When a spraying drone is folded, each rear arm lies beside a front arm. This clip sits on the front arm and holds the rear one there during transport.

- Grips a round carbon tube, 60 mm outside, without drilling it.
- Catches a keeper bar on the other arm. The bar is 56 mm tall, centred on the tube's axis, and lies between 70.9 and 74.4 mm from it.
- Room at the keeper: 27 mm between two cheeks, which stand square to the other arm. That arm lies 14.5° askew to this tube; the bar runs parallel to this tube.
- Snaps in and pulls free by hand, with less than about 80 N, many times a season.
- Stays put on the tube over rough tracks.
- Meets dust, sun, spray residue and wash water.
- 40,000 a year.

A snap that is worked by hand needs a springy material, and one moulding can be both collar and spring. I choose PA6-GF30.

The collar is slit and 4 mm thick, and an M4 screw through two jaws behind the tube clamps it. Two horns reach forward, 57 mm apart, so they pass over and under the 56 mm bar. Their barbs narrow the gap to 52 mm, so each horn must give 2 mm. With 3 mm of thickness and about 50 mm of free length, that strains the root by 1.5 x 3 x 2 / 50² = 0.4 %, which the nylon bears repeatedly. I estimate 45 N to snap in and 60 N to let go; both are to be tested. The tips flare to 63 mm to find the bar.

The clip is 22 mm wide, so that its horns fit askew between the cheeks. It parts at mid-width, with 0.7° of draft each way.

The part in CadQuery (millimetres):

```python
"""Arm clip."""

import math
import cadquery as cq

CLEAR = {3: 3.4, 4: 4.5, 5: 5.5, 6: 6.6, 8: 9}  # clearance holes, ISO 273 medium
TUBE_D = 60
CLIP_W = 22
CLIP_SCREW = -40
HORN_ROOT, HORN_GAP, HORN_T, HORN_BARB, HORN_L = 26, 57, 3, (74, 2.5), 87  # barb: where it starts, and its height


def tan(degrees):
    return math.tan(math.radians(degrees))


def outline(points):
    """A polygon as a sketch in XY; a third number on a point rounds that corner by itself."""
    sketch = cq.Sketch().polygon([p[:2] for p in [*points, points[0]]])
    for x, y, *radius in points:
        if radius:
            sketch = sketch.reset().vertices(cq.NearestToPointSelector((x, y, 0))).fillet(radius[0])
    return sketch.reset()


CLIP_JAW = 6.5


def arm_clip_moulding():
    """A slit collar about z with two horns toward +x."""
    # The barbs snap over the keeper of the folded rear arm with 45 N and let go at 60 N. The horns then lie between the keeper's cheeks,
    # so that the two arms and the frame make a triangle, and the front arm can't swing out either.
    r, inside, (barb, rise) = TUBE_D / 2, HORN_GAP / 2, HORN_BARB
    horn = [(10, inside + HORN_T), (barb, inside + HORN_T, 10), (HORN_L - 1.5, inside + 6.5, 1), (HORN_L, inside + 3, 1), (barb + 4, inside - rise, 1),
            (barb + 3, inside - rise, 1), (barb, inside), (HORN_ROOT - 5, inside, 1.5), (HORN_ROOT - 5, 24)]
    horns = outline([*((p[0], -p[1], *p[2:]) for p in horn), *horn[::-1]])
    lug = outline([(CLIP_SCREW - 6, -CLIP_JAW, 1.5), (-r, -CLIP_JAW), (-r, CLIP_JAW), (CLIP_SCREW - 6, CLIP_JAW, 1.5)])
    flat = (
        cq.Workplane("XY")
        .circle(r + 4)
        .extrude(-1)
        .union(cq.Workplane("XY").placeSketch(horns).extrude(-1))
        .union(cq.Workplane("XY").placeSketch(lug).extrude(-1))
        .faces(">Z")
        .wires()
    )

    # the upper half has rounded inner corners, the lower half sharp ones
    upper = flat.toPending().extrude(CLIP_W / 2, combine=False, taper=0.7)
    rim = flat.val()
    end = rim.offset2D(-CLIP_W / 2 * tan(0.7), "intersection")[0].moved(cq.Location(cq.Vector(0, 0, -CLIP_W / 2)))
    lower = cq.Workplane(obj=cq.Solid.makeLoft([rim, end], True))

    bore = cq.Workplane("XY").circle(r).extrude(CLIP_W, both=True, taper=-0.7)
    slit = (
        cq.Workplane("XY")
        .moveTo((CLIP_SCREW - 9 + 2 - r) / 2, 0)
        .rect(2 - r - (CLIP_SCREW - 9), 2.8)
        .extrude(CLIP_W, both=True, taper=-0.7)
    )
    return upper.union(lower).cut(bore).cut(slit)


screw_hole = cq.Workplane("XZ").center(CLIP_SCREW, 0).circle(CLEAR[4] / 2).extrude(CLIP_JAW, both=True)

result = arm_clip_moulding().cut(screw_hole)
```
